- Parts a wet loading bay (+x) from pumps and circuit board (-x). 400 a year; salt buffer splashes.
- Datum: dry face x 0, front end y 0, base floor z 0. Positions are (y, z).
- Base: M4 threads at x -9, y 69, 184, 349, 454. Its front and rear walls have their inner faces at y -2 and 471.5 and bends of inner radius 2; the rear one ends at z 51. Rear panel at y 473.5: M3 screws at x 10, z 73 and 143.
- Cover: underside at z 85.9 up to y 315, then at least z 159.
- Motor, 28 N belt pull: shaft (21, 50), pilot 22, four screw heads on a 31 square; its plate's M3 screws at z 23 and 77. Needs 0.6 of setting.
- Board, M3: (463, 59), (463, 145), (333, 59), (327, 145), (417, 131), (375, 73).
- Shields, M3: (341, 68/98/128), (415, 78/113).
- Plate sensor: beam (222, 83), M3 10 to each side at z 79.5.
- Four 9 mm hoses, moving: y 294 to 316, z 23 to 45; a 2 mm lead at (322, 49). A rubber edge trim lines their opening and takes 1 mm of it all round.
- Grommets, hole 14: (67, 56), (204, 56), (458, 15), (397, 39); hole 18: (239, 16), (376, 31), (442, 31).

Salt buffer rules out painted steel with cut holes, so this is 1.5 mm stainless 304, laser cut and bent. One blank gives the wall, a 16 mm foot flange turned to the dry side, where its screws stay out of the splash, and a rear flange that ties it to the rear panel.

The top follows the cover: 85 high at the front, 153 from y 318. The lower rear corner is cut away to clear the bend of the base.

A 1.5 mm sheet holds only three turns of an M3 thread, so every M3 point is a 4.2 hole for a clinch nut or standoff. The motor's pilot hole is 23.2 and its screw-head holes are 7.0, which leaves the 0.6 mm of setting all round.

The hoses and the lead share one rounded window, 39 x 70, because they shift as they move. The sensor looks through a 7 mm notch open to the top edge.

The part in CadQuery (millimetres):

```python
"""Splash wall, built on the brief's datum. The constants give places in the instrument, where that datum stands at (260, 16, 17)."""

import cadquery as cq

CLEAR = {3: 3.4, 4: 4.5, 5: 5.5}
CLINCH = {3: (4.2, 6.3, 1.5), 4: (5.4, 7.9, 2)}  # self-clinching nut: hole in the sheet, body across and high
NEMA_HOLES = 31
NEMA_PILOT = 22
FOOT_H = 15
BASE_T = 2
SHEET_T = 1.5
BASE_Y1 = 489.5
REAR_RIM_Z = 68
BASE_Z = FOOT_H + BASE_T
SPLASH_X, SPLASH_Y0, SPLASH_LOW_Z, SPLASH_STEP_Y, SPLASH_TOP_Z, FLANGE = 260, 16, 102, 334, 170, 16
HOSE_WINDOW, HOSE_WINDOW_R, HOSE_WINDOW_AT = (39, 70), 5, (321.5, 59)
REAR_Y = BASE_Y1  # the rear panel laps over the outside of the base, so what runs down it stays outside
BOX_Y = 441
LOAD_Y, WASH_Y = 101, 238  # the nest's centre when it is loaded, and the plate's when it is washed
BELT_Z = 67
DRIVE_Y = 37
MOTOR_PLATE_HOLES, MOTOR_SETTING = 54, 1.2  # the setting lines the shaft up with its bush
CLAMP_Y = 12
BARRIER_YS = (LOAD_Y + CLAMP_Y, WASH_Y + CLAMP_Y)
GROMMET_SMALL = (14, 10, 18, 2)
GROMMET_LARGE = (18, 14, 22, 2)
BEAM_Z = 100
BEAM_NOTCH = (7, 3.5)
SHIELD_Y = 346
BOARD_HOLES = [(-66, -43), (-66, 43), (64, -43), (70, 43), (-20, 29), (22, -29)]
BOARD_AT = (413, 119)

# places on the base flange (x, y) and on the rear flange (x, z)
SPLASH_SCREWS = [(SPLASH_X - 9, y) for y in (85, 200, 365, 470)]
BRACE_SCREWS = [(SPLASH_X + 10, z) for z in (90, 160)]

# places on the wall (y, z)
SHIELD_SCREWS = [(SHIELD_Y + 11, z) for z in (85, 115, 145)]
BOX_SCREWS = [(BOX_Y - 10, z) for z in (95, 130)]
CARRIER_MOTOR_AT = (DRIVE_Y, BELT_Z)
CARRIER_MOTOR_SCREWS = [(DRIVE_Y + sy * NEMA_HOLES / 2, BELT_Z + sz * NEMA_HOLES / 2) for sy in (-1, 1) for sz in (-1, 1)]
MOTOR_PLATE_SCREWS = [(DRIVE_Y, BELT_Z + side * MOTOR_PLATE_HOLES / 2) for side in (-1, 1)]
PLATE_SENSOR_AT = (WASH_Y, BEAM_Z - BEAM_NOTCH[1])
PLATE_SENSOR_HOLES = (-10, 10)
PLATE_SENSOR_SCREWS = [(PLATE_SENSOR_AT[0] + y, PLATE_SENSOR_AT[1]) for y in PLATE_SENSOR_HOLES]
BOARD_STANDOFFS = [(BOARD_AT[0] - x, BOARD_AT[1] + y) for x, y in BOARD_HOLES]
SMALL_GROMMETS = [(y - 30, 73) for y in BARRIER_YS] + [(474, 32), (413, 56)]  # barriers, earth, head sensors
LARGE_GROMMETS = [(255, 33), (392, 48), (458, 48)]  # trough hose, sensors, power

WALL_NUTS = SHIELD_SCREWS + BOX_SCREWS + PLATE_SENSOR_SCREWS + MOTOR_PLATE_SCREWS

length, step, low, top = REAR_Y - SPLASH_Y0, SPLASH_STEP_Y - SPLASH_Y0, SPLASH_LOW_Z - BASE_Z, SPLASH_TOP_Z - BASE_Z


def on_wall():
    """The wall's inner face, in the instrument's y and z."""
    return cq.Workplane("YZ", origin=(0, -SPLASH_Y0, -BASE_Z))


def on_base():
    """The underside of the base flange, in the instrument's x and y."""
    return cq.Workplane("XY", origin=(-SPLASH_X, -SPLASH_Y0, 0))


def on_rear():
    """The outside of the rear flange, in the instrument's x and z."""
    return cq.Workplane("XZ", origin=(-SPLASH_X, length, -BASE_Z))


def pierce(plane, places, d, reach=8):
    """Cutters for holes through a sheet, at the given places."""
    return plane.pushPoints(places).circle(d / 2).extrude(reach, both=True)


def span(x0, x1, y0, y1, z0, z1):
    """A box between limits."""
    return cq.Workplane("XY").box(x1 - x0, y1 - y0, z1 - z0, centered=False).translate((x0, y0, z0))


wall = (
    cq.Workplane("XZ")
    .moveTo(-FLANGE, 0)
    .lineTo(-SHEET_T, 0)
    .tangentArcPoint((SHEET_T, 2 * SHEET_T), relative=False)
    .lineTo(SHEET_T, top)
    .lineTo(0, top)
    .lineTo(0, 2 * SHEET_T)
    .tangentArcPoint((-SHEET_T, SHEET_T), relative=False)
    .lineTo(-FLANGE, SHEET_T)
    .close()
    .extrude(-(length - 2 * SHEET_T))
)

# the rear panel is screwed to this flange
rear_flange = (
    cq.Workplane("XY", origin=(0, 0, REAR_RIM_Z + 1 - BASE_Z))
    .moveTo(0, step)
    .lineTo(0, length - 2 * SHEET_T)
    .tangentArcPoint((2 * SHEET_T, length), relative=False)
    .lineTo(FLANGE, length)
    .lineTo(FLANGE, length - SHEET_T)
    .lineTo(2 * SHEET_T, length - SHEET_T)
    .tangentArcPoint((SHEET_T, length - 2 * SHEET_T), relative=False)
    .lineTo(SHEET_T, step)
    .close()
    .extrude(SPLASH_TOP_Z - REAR_RIM_Z - 1)
)
wall = wall.union(rear_flange)

wall = wall.cut(span(-1, 3, -1, step, low, top + 1))
wall = wall.cut(span(-FLANGE, SHEET_T, length - 2 * BASE_T - 0.5, length, 0, 4 * SHEET_T))  # clears the bend of the base

# the plate sensor looks through this notch, and covers it
notch = (
    on_wall()
    .center(PLATE_SENSOR_AT[0], PLATE_SENSOR_AT[1] + 10)
    .rect(BEAM_NOTCH[0], 20)
    .extrude(SHEET_T)
    .edges("|X")
    .fillet(1.5)
)
hose_window = (
    on_wall()
    .center(*HOSE_WINDOW_AT)
    .rect(*HOSE_WINDOW)
    .extrude(SHEET_T)
    .edges("|X")
    .fillet(HOSE_WINDOW_R)
)
wall = wall.cut(notch).cut(hose_window)

wall = (
    wall.cut(pierce(on_base(), SPLASH_SCREWS, CLEAR[4]))
    .cut(pierce(on_rear(), BRACE_SCREWS, CLINCH[3][0]))
    .cut(pierce(on_wall(), WALL_NUTS + BOARD_STANDOFFS, CLINCH[3][0]))
    .cut(pierce(on_wall(), CARRIER_MOTOR_SCREWS, 5.8 + MOTOR_SETTING))
    .cut(pierce(on_wall(), [CARRIER_MOTOR_AT], NEMA_PILOT + MOTOR_SETTING))
    .cut(pierce(on_wall(), SMALL_GROMMETS, GROMMET_SMALL[0]))
    .cut(pierce(on_wall(), LARGE_GROMMETS, GROMMET_LARGE[0]))
)

result = wall
```
